The barrel at the top of our pool cleaner is moulded in two halves, and there is no room for a screw at its lower end. Design what holds the halves together there.

Measure downward from the barrel's shoulder, which is 62 mm across and slopes by 2 degrees. Below it the halves form a neck 49.6 mm across and 10.5 long. It carries 1.5 turns of right-hand thread with a pitch of 4 and a crest of 52 mm, between 2.5 and 8.5. A 42 mm pipe runs through the neck and turns all day; it must not loosen your part. The part is slipped in sideways before the pipe, through a gap of 63 mm below the neck.

A sideways haul on the hose can try to part the halves with about 200 N. It is seen, in full sun and chlorinated water, and should carry on the barrel's curve, down to about 51 mm across at 23. It goes on by hand. Yearly need: 30,000.

Two halves with a thread on them ask for a ring nut: screwed on, it hoops them all round. It shows and stands in the sun, so it is ASA, injection moulded along its axis on a threaded core.

The thread has 0.2 mm of play and a lead-in. Below the neck the bore narrows to 46 mm, which hides the joint but stays 2 mm clear of the pipe on every side, so the turning pipe can't unscrew it. The end face has the shoulder's slope and seats flat.

The outside continues the barrel's arc, from 62 mm to 51 mm over a length of 23 mm. For grip there are 36 grooves, 2 mm wide, open at the lower end so that they draw with the mould. Under a groove about 1.5 mm is left outside the thread, the weakest place. Of the 200 N each side of the ring takes 100; on the 16 mm² beside the neck alone that is 6 MPa, which ASA bears easily.

The model, in FreeCAD:

```python
"""Lower cap. z runs up the pipe's axis: the rim of the barrel's shoulder is at z = 312, and the cap's lower end at z = 289."""

import math
import FreeCAD as App
import Part
from FreeCAD import Vector

PLAY = 0.2  # a side, between mouldings
DRAFT = 0.75  # degrees, on the grip grooves
END_SLOPE = 0.035  # 2 degrees, on the barrel's shoulder and the cap's end face
THREAD_DEPTH, THREAD_CREST, THREAD_FLANK = 0.3, 0.27, 30
LOWER_THREAD = dict(root=24.8, pitch=4, start=303.5, turns=1.5)
BARREL = [(25.5, 289), (33, 332), (23.5, 386)]  # radius, z: one arc over the barrel and the cap
BARREL_FROM = 312
LOWER_NECK_AT = 301.5
PIPE_R = 21
GROOVES = 36
CAP_GROOVE_WIDE = 2
CAP_LAND = 1.2
AXIS = Vector(0, 0, 1)


def slope(degrees):
    return math.tan(math.radians(degrees))


def barrel_r(station):
    arc = Part.Circle(*[Vector(r, z, 0) for r, z in BARREL])
    return arc.Center.x + math.sqrt(arc.Radius ** 2 - (station - arc.Center.y) ** 2)


def barrel_arc(start, end):
    return [(barrel_r(s), s) for s in (start, (start + end) / 2, end)]


def turned(profile):
    """A body of revolution about z from its corners (radius, z)."""
    points = [Vector(0, -r, z) for r, z in profile]
    face = Part.Face(Part.makePolygon(points + points[:1]))
    return face.revolve(Vector(0, 0, 0), AXIS, 360)


def crest_r(thread):
    return thread["root"] + THREAD_DEPTH * thread["pitch"]


def ridges(thread, play):
    """A right-hand thread's groove in the nut, in half turns, each to one side of x = 0. It runs a turn further each way."""
    pitch, crest, root, further = thread["pitch"], crest_r(thread) + play, thread["root"] - 0.3, 2
    half = THREAD_CREST * pitch / 2 + 0.7 * play
    foot = half + (crest - root) * slope(THREAD_FLANK)
    corners = [(root, -foot), (crest, -half), (crest, half), (root, foot), (root, -foot)]
    profile = Part.makePolygon([Vector(r, 0, z) for r, z in corners])
    path = Part.Wire(Part.makeHelix(pitch, pitch / 2, crest).Edges)
    ridge = path.makePipeShell([profile], True, True)
    return [
        ridge.rotated(Vector(0, 0, 0), AXIS, 90 + 180 * k).translated(Vector(0, 0, thread["start"] + k * pitch / 2))
        for k in range(-further, round(2 * thread["turns"]) + further)
    ]


def threaded_bore(thread, mouth, end, beyond):
    """The room in a nut: a lead-in at its mouth, the thread as far as end."""
    way, minor, mouth_r = math.copysign(1, end - mouth), thread["root"] + PLAY, crest_r(thread) + PLAY + 0.1
    outside = mouth - way * 3 * thread["pitch"]
    room = turned([(0, outside), (mouth_r, outside), (mouth_r, mouth + way * 0.4), (minor, mouth + way * (0.4 + mouth_r - minor)), (minor, end), (0, end)])
    room = room.multiFuse(ridges(thread, PLAY))
    thread_end = end - way * 0.3
    room = room.cut(Part.makeCylinder(2 * minor, 3 * thread["pitch"], Vector(0, 0, thread_end), Vector(0, 0, way)))
    return room.fuse(turned([(0, thread_end), (minor, thread_end), *beyond, (0, beyond[-1][1])]))


def grooves(floor_r, start, end, wide):
    """A ring of grip grooves that run out toward end."""
    sections = []
    for z, grown in ((start, 0), (end, abs(end - start) * slope(DRAFT))):
        x1, x2, y = floor_r - grown, floor_r + 10 + grown, wide / 2 + grown
        sections.append(Part.makePolygon([Vector(x1, -y, z), Vector(x2, -y, z), Vector(x2, y, z), Vector(x1, y, z), Vector(x1, -y, z)]))
    groove = Part.makeLoft(sections, True, True)
    return [groove.rotated(Vector(0, 0, 0), AXIS, k * 360 / GROOVES) for k in range(GROOVES)]


def nut(blank, bore):
    return blank.cut(bore)


def barrel_cap_forms(thread, seam, neck_end, end, mouth_r, floor_r):
    """The outside and the bore of a grooved ring nut on an end of the barrel. It clears the pipe, which can't unscrew it."""
    way = math.copysign(1, end - seam)
    side = barrel_arc(seam + way * CAP_LAND, end)
    arc = Part.Arc(*[Vector(r, 0, z) for r, z in side]).toShape()
    corners = [side[2], (0, end), (0, seam + way * END_SLOPE * barrel_r(seam)), (side[0][0], seam), side[0]]
    rest = Part.makePolygon([Vector(r, 0, z) for r, z in corners])
    blank = Part.Face(Part.Wire([arc] + rest.Edges)).revolve(Vector(0, 0, 0), AXIS, 360)
    blank = blank.cut(grooves(floor_r, seam + way * 2, end, CAP_GROOVE_WIDE))
    lip = [(thread["root"] + PLAY - 0.02, neck_end + way * 0.6), (mouth_r + 0.1, (neck_end + 2 * end) / 3 - way), (mouth_r, end)]
    return blank, threaded_bore(thread, seam, neck_end, lip)


def lower_cap_forms():
    return barrel_cap_forms(LOWER_THREAD, BARREL_FROM, LOWER_NECK_AT, BARREL[0][1], PIPE_R + 2, 27.8)


result = nut(*lower_cap_forms())
Part.show(result)
```
